A geared servo motor steers a truck's drive wheel through this pinion.

- Ring gear: 90 teeth, module 3, 20°, its axis 162 mm from the motor shaft.
- Datum: the shoulder on the motor shaft. The ring's teeth lie 22 to 44 below it.
- Shaft: 25 diameter, ending 44 below the shoulder, with an M10 thread in its end and a seat for an 8 x 7 x 40 key.
- A bearing of 120 radius about the ring's axis stands beside the shaft, above the teeth.
- Torque: 500 N m peak at the ring, so 100 N m here, in both directions.
- Open to workshop dust, lightly greased.
- 200 pieces a year.

The centre distance leaves 18 teeth for the pinion: 2 × 162 / 3 − 90. That gives 5:1 and just avoids undercut at 20°. The peak tooth force is 100 / 0.027 = 3.7 kN. Over the ring's 22 mm face, the root sees about 180 MPa, which 42CrMo4 carries.

The blank is turned, the teeth are hobbed and the keyway is broached. The teeth are 24 wide, so they overlap the ring's by 1 mm at each end and small height errors don't matter.

A 44 mm hub carries on up to the shaft's shoulder, 20 mm clear of the bearing. It gives the key its full length, at about 83 MPa. Above the keyway, 7 mm of steel remains below the tooth roots.

The pinion is 45 long on a 44 mm shaft end. A screw and washer therefore clamp it against the shoulder, not against the shaft.

CAD program (build123d, mm):

```python
"""Steering pinion. z points up from its lower end; the motor shaft's shoulder is at z = 45."""

import math
from build123d import *

SIDES = (-1, 1)
CUT = Mode.SUBTRACT
LEAD_IN = 0.5
STEER_MODULE = 3
STEER_TEETH = 18
BACKLASH = 0.15
STEER_W = 24
STEER_SHAFT = 25
STEER_HUB = 45


def polar(r, angle):
    return r * math.cos(math.radians(angle)), r * math.sin(math.radians(angle))


def block(x0, x1, y0, y1, z0, z1, mode=Mode.ADD):
    with Locations(((x0 + x1) / 2, (y0 + y1) / 2, (z0 + z1) / 2)):
        Box(abs(x1 - x0), abs(y1 - y0), abs(z1 - z0), mode=mode)


def rod(d, z0, z1, mode=Mode.ADD):
    with Locations((0, 0, (z0 + z1) / 2)):
        Cylinder(d / 2, abs(z1 - z0), mode=mode)


def rims(part, *rings):
    """The round edges (diameter, z) about the z axis."""
    return [e for e in part.edges().filter_by(GeomType.CIRCLE) if any(abs(2 * e.radius - d) < 0.01 and (e.arc_center - Vector(0, 0, z)).length < 0.01 for d, z in rings)]


def teeth(module, count):
    """An involute spur gear of 20 degrees, with a tooth on +x."""
    pitch, pressure = module * count / 2, math.radians(20)
    base, root, tip = pitch * math.cos(pressure), pitch - 1.25 * module, pitch + module
    involute = lambda r: math.tan(math.acos(base / r)) - math.acos(base / r)
    half = lambda r: math.degrees((math.pi * module / 2 - BACKLASH) / (2 * pitch) + involute(pitch) - involute(max(r, base)))
    radii = [max(base, root) + (tip - max(base, root)) * f for f in (0, 0.4, 1)]
    edges = []
    for turn in (360 * k / count for k in range(count)):
        for side in SIDES:
            edges.append(Edge.make_three_point_arc(*[polar(r, turn + side * half(r)) for r in radii]))
            if base > root:
                edges.append(Edge.make_line(polar(root, turn + side * half(base)), polar(base, turn + side * half(base))))
        edges.append(Edge.make_three_point_arc(*[polar(tip, turn + k * half(tip)) for k in (-1, 0, 1)]))
        edges.append(Edge.make_three_point_arc(*[polar(root, turn + a) for a in (half(root), 180 / count, 360 / count - half(root))]))
    return Face(Wire(edges))


def keyway(width, reach, z0, z1, both=False):
    block(-reach * both, reach, -width / 2, width / 2, z0, z1, CUT)


with BuildPart() as pinion:
    with BuildSketch():
        add(teeth(STEER_MODULE, STEER_TEETH))
    extrude(amount=STEER_W)
    rod(44, STEER_W, STEER_HUB)
    rod(STEER_SHAFT, 0, STEER_HUB, CUT)
    chamfer(rims(pinion, (STEER_SHAFT, 0), (STEER_SHAFT, STEER_HUB)), LEAD_IN)
    keyway(8, 15.8, 0, STEER_HUB)

result = pinion.part
```
